Shut, it is the top of a sewing table; turned over to the left, it becomes a leaf that supports cloth. Datum: the top face of the fixed frame under it, at the middle of the frame's left edge.

- It covers the frame, 510 x 342 mm with 15 mm corners, including a 1 mm edge band glued on afterwards.
- Shut, its underside is 3 mm above the frame. Two feet, 10 mm wide and 3 mm high, are glued under its free end to hold that gap, 493 mm from the frame's left edge and 140 mm to front and rear; turned over, they stand up from the surface at the far corners.
- Hinge pins run along the left edge, 1.5 mm up and 0.5 mm outside it, centred 130 mm to front and rear. Leaves are 32 x 32 mm, 1.5 mm thick, rounded at the far end, and lie from 3 to 4.5 mm up. Screws 3 x 12 sit 11 mm from the pin, at 8 mm to each side of the leaf's middle, and 25 mm from it on the middle.
- Turned through 180 degrees, it rests on a board 18 mm below the frame's top that reaches 193 mm from the pins. It must then be level with the frame within 2 mm and carry 50 N at its far end.
- 20,000 a year, varnished.

Turned over, the underside becomes the work surface and the top lies on the board 18 mm below. An 18 mm panel therefore finishes level with the frame. The hinges fix the underside's height at the joint, so a panel 1 mm thinner than the frame would let the far end sink by 510 / 193 = 2.6 mm, and a thicker one would bear at its hinge edge and strain the screws. Lid and frame must therefore be cut from sheets of matched thickness.

Veneered plywood holds that thickness and stays flat. The open leaf overhangs the board by 317 mm; 50 N at its end gives 50 x 317 / 18,500 = 0.9 MPa, so strength is no issue.

The hinge leaves are let in 1.5 mm deep, flush with the underside, in pockets with round ends that a router cuts directly. Pilot holes are 2 mm wide and 13 mm deep, so they stay hidden from the top. I cut the panel to 508 x 340 mm with 14 mm corners, and the band brings it to size.

All the routing of the panel is done from below in one setting, which keeps pockets and outline in register. The band then closes the mouths of the pockets at the hinge edge, so once glued it must be cut away there, 32.4 mm wide and 1.5 mm deep, or the leaves cannot lie flush. The lid weighs about 2.2 kg and has no stay, so it must be guided by hand.

CAD program (CadQuery, mm):

```python
"""Lid, as it lies shut.

z = 0 is its underside, 3 mm above the frame's top face; x = 0 is 238 mm
to the right of the frame's left edge, and +Y points to the rear.
"""

import cadquery as cq

PLY = 18
CORNER_R = 15
EDGING = 1
LID_X0 = -238
LID_X1 = 272
LID_HALF = 171
LID_HINGE_Y = 130
LID_JOINT = 1
LEAF_L, LEAF_W, LEAF_T, LEAF_CORNER = 32, 32, 1.5, 15
LEAF_HOLES = [(-8, 11), (8, 11), (0, 25)]
LID_HINGES = [(LID_X0 - LID_JOINT / 2, s * LID_HINGE_Y) for s in (-1, 1)]

CORE_X0, CORE_X1, CORE_HALF, CORE_R = LID_X0 + EDGING, LID_X1 - EDGING, LID_HALF - EDGING, CORNER_R - EDGING
LID_SCREWS = [(x + b, y + a) for x, y in LID_HINGES for a, b in LEAF_HOLES]

panel = (
    cq.Workplane("XY")
    .center((CORE_X0 + CORE_X1) / 2, 0)
    .rect(CORE_X1 - CORE_X0, 2 * CORE_HALF)
    .extrude(PLY)
    .edges("|Z")
    .fillet(CORE_R)
)

# The recesses run out past the hinge edge of the lid
recesses = (
    cq.Workplane("XY")
    .pushPoints([(x + (LEAF_W + 0.2 - LEAF_CORNER) / 2, y) for x, y in LID_HINGES])
    .rect(LEAF_W + 0.2 + LEAF_CORNER, LEAF_L + 0.4)
    .extrude(LEAF_T)
    .edges("|Z")
    .fillet(LEAF_CORNER)
)

screw_holes = cq.Workplane("XY").pushPoints(LID_SCREWS).circle(2 / 2).extrude(13)

result = panel.cut(recesses).cut(screw_holes)
```
